This upright plate is the back of a tilting camera cradle on a quadcopter, and it holds one of two cameras of up to 100 g: an action camera 59 mm wide, 41 mm high and 21 mm deep, or a 32 mm board camera with M2 holes on a 28 mm square about the tilt axis. With heights from that axis, the plate's middle plane is 6.5 mm behind it; 2 mm side walls have inner faces at x = ±43, with 7.94 mm upright slots at −23 mm and M3 screws entering at −11 mm, and a 2 mm floor centred at −22 mm has 10 mm tabs at x = ±18. The cradle swings from level to straight down, with screw heads 32 mm above the axis and the ground 50 mm below, where 15 mm must stay free. Straps are 10 mm wide, and 500 plates are needed a year.

Two different cameras share one plate, so it is mostly a pattern of openings, which suits routing from 2 mm PA6 sheet.

The board camera gets a 22 mm lens hole and four 2.2 mm holes. The action camera is held by two crossed straps. One passes through upright slots at x = ±31, just outside its 59 mm width; the other through a wide slot near its top and a slot under the floor.

Tabs press into the side walls, and slots take the floor. T-slots at −11 mm hold nuts for the side screws. They end 33.5 mm from the middle and the strap slots at 32.5 mm, so 1 mm of nylon separates them. That is the plate's thinnest place.

The plate is 60 mm high, from −31 to +29 mm. Its top edge sweeps 30.0 mm, 2 mm inside the screw heads, and its lower edge 31.9 mm, which leaves 18 mm to the ground. Above the axis it narrows to 64 mm.

The part in CadQuery (millimetres):

```python
"""Cradle back, lying on its rear face. y is the height from the tilt axis; z = 0 is 7.5 behind that axis, and the top face looks forward, where the floor's tabs enter."""

import math
import cadquery as cq

T = 2  # black nylon sheet. Stock runs up to 0.26 over: it is sorted into lots, and each lot is cut with its thickest reading here
PLAY = 0.05  # slot over the lot's thickest sheet
GRIP = 0.06  # tab over its slot's length: a thumb press between two cut sizes, whatever the sheet's thickness
RELIEF = 0.85  # radius of the reliefs in a slot's corners
NOTCH = (1.8, 1)  # relief on each side of a tab's root
LEAD_IN, MOUTH = 0.4, 0.3  # on a tab's corners, and the chamfer round a slot's mouth
SHORT_TAB = 8
TAB = 10
M3_HOLE, M2_HOLE = 3.2, 2.2
NUT_SEAT, NUT_POCKET, SCREW_SLOT = 3, 4.8, 9.5  # T-slot for an M3 flange nut and an M3 x 10 screw
CRADLE_W, CRADLE_H = 90, 60
CRADLE_IN = CRADLE_W / 2 - T
CRADLE_LOW = -31
FLOOR_Z = -22
REAR_TAB_X = 18
BACK_TAB_Z = -23
BACK_SCREW_Z = -11
BACK_TOP_W = 64
LENS_HOLE, CAMERA_HOLES = 22, 28  # 32 mm board camera, M2
BACK_WINDOW = [(18.5, -1, 2), (38.5, -1, 1.5), (29.5, 24.5, 2.5), (18.5, 24.5, 2)]
BACK_SCALLOP = [(38, CRADLE_LOW, 2), (34, -26.5, 2), (14, -26.5, 2), (10, CRADLE_LOW, 2)]
TOP_SLOT, TOP_SLOT_Z = (28, 6), 21.5  # the upright strap comes through it, just below the camera's top
LOW_WINDOW, LOW_WINDOW_X = (7, 13), 21.5
CAMERA = (59, 21, 41)  # the buyer's action camera
STRAP_X = CAMERA[0] / 2 + 1.5
STRAP_Z = -11
CAMERA_SLOT = (13, 3)
NUTS = {2: (4, 1.6, 0.6), 3: (5.5, 2.4, 1.6)}  # by thread: across flats, height, and a locknut's collar
FLANGE_D = 8
SIDES = (1, -1)


def flipped(corners, sx=1):
    return [(sx * x, y, r) for x, y, r in corners]


def both_x(half):
    """The half outline and its mirror image in x."""
    return half + flipped(half, sx=-1)[::-1]


def tab_out(x, y, length):
    """The corners of a tab and its two reliefs on an upright edge, toward -y."""
    root = x - NOTCH[1]
    half = [
        (x + T, length / 2, LEAD_IN),
        (root, length / 2, RELIEF),
        (root, length / 2 + NOTCH[0], RELIEF),
        (x, length / 2 + NOTCH[0], 0),
    ]
    return [(u, y + v, r) for u, v, r in half[::-1]] + [(u, y - v, r) for u, v, r in half]


def profile(corners):
    """A plate with its outline through the corners, each rounded by its radius."""
    points = [cq.Vector(x, y) for x, y, _ in corners]
    outline = cq.Workplane("XY")
    for i, (*_, r) in enumerate(corners):
        corner = points[i]
        back_dir = (points[i - 1] - corner).normalized()
        next_dir = (points[(i + 1) % len(points)] - corner).normalized()
        angle = back_dir.getAngle(next_dir) / 2
        reach = r / math.tan(angle)
        start = corner + back_dir * reach
        outline = outline.lineTo(start.x, start.y) if i else outline.moveTo(start.x, start.y)
        if r:
            middle = corner + (back_dir + next_dir).normalized() * (r / math.sin(angle) - r)
            outline = outline.threePointArc(middle, corner + next_dir * reach)
    return outline.close().extrude(T)


def rounded(length, width, radius):
    """A rectangular plate with rounded corners."""
    return cq.Workplane("XY").box(length, width, T, centered=(True, True, False)).edges("|Z").fillet(radius)


def mortise(tab):
    """What is cut from a plate for a tab that is pressed in from its top face: the slot and its chamfer.
    The slot's reliefs go sideways, and leave both end walls whole."""
    length = tab - GRIP
    return (
        cq.Workplane("XY", origin=(0, 0, T))
        .rect(length, T + PLAY)
        .extrude(-T)
        .rarray(length - 2 * RELIEF, 1, 2, 1)
        .slot2D(T + PLAY + 2 * RELIEF, 2 * RELIEF, 90)
        .extrude(-T)
        .moveTo(0, 0)
        .slot2D(length + 2 * MOUTH, T + PLAY + 2 * MOUTH)
        .extrude(-2 * MOUTH, taper=45)
    )


def t_slot():
    """From an edge at y = 0 toward +y: the screw's way, the flange's seat, and a pocket that grips the nut across its flats."""
    return (
        cq.Workplane("XY")
        .slot2D(2 * SCREW_SLOT, M3_HOLE, 90)
        .extrude(T)
        .moveTo(0, NUT_SEAT + NOTCH[0] / 2)
        .slot2D(FLANGE_D + NOTCH[0], NOTCH[0])
        .extrude(T)
        .union(rounded(NUTS[3][0] - GRIP, NUT_POCKET, RELIEF).translate((0, NUT_SEAT + NUT_POCKET / 2, 0)))
    )


half = [(BACK_TOP_W / 2, CRADLE_LOW + CRADLE_H, 6), (CRADLE_IN, 0, 6), *tab_out(CRADLE_IN, BACK_TAB_Z, SHORT_TAB), (CRADLE_IN, CRADLE_LOW, 1.5), *BACK_SCALLOP]
back = profile(both_x(half))
for s in SIDES:
    back = (
        back.cut(t_slot().rotate((0, 0, 0), (0, 0, 1), s * 90).translate((s * CRADLE_IN, BACK_SCREW_Z, 0)))
        .cut(rounded(*LOW_WINDOW, 2).translate((s * LOW_WINDOW_X, STRAP_Z, 0)))
        .cut(profile(flipped(BACK_WINDOW, sx=s)))
        .cut(mortise(TAB).translate((s * REAR_TAB_X, FLOOR_Z, 0)))
    )
back = (
    back.cut(rounded(*TOP_SLOT, 2).translate((0, TOP_SLOT_Z, 0)))
    .pushPoints([(s * STRAP_X, STRAP_Z) for s in SIDES])
    .slot2D(*CAMERA_SLOT, 90)
    .cutBlind(T)
    .pushPoints([(0, FLOOR_Z - T / 2 - CAMERA_SLOT[1] / 2)])
    .slot2D(*CAMERA_SLOT)
    .cutBlind(T)
    .pushPoints([(0, 0)])
    .circle(LENS_HOLE / 2)
    .cutBlind(T)
    .rarray(CAMERA_HOLES, CAMERA_HOLES, 2, 2)
    .circle(M2_HOLE / 2)
    .cutBlind(T)
)

result = back
```
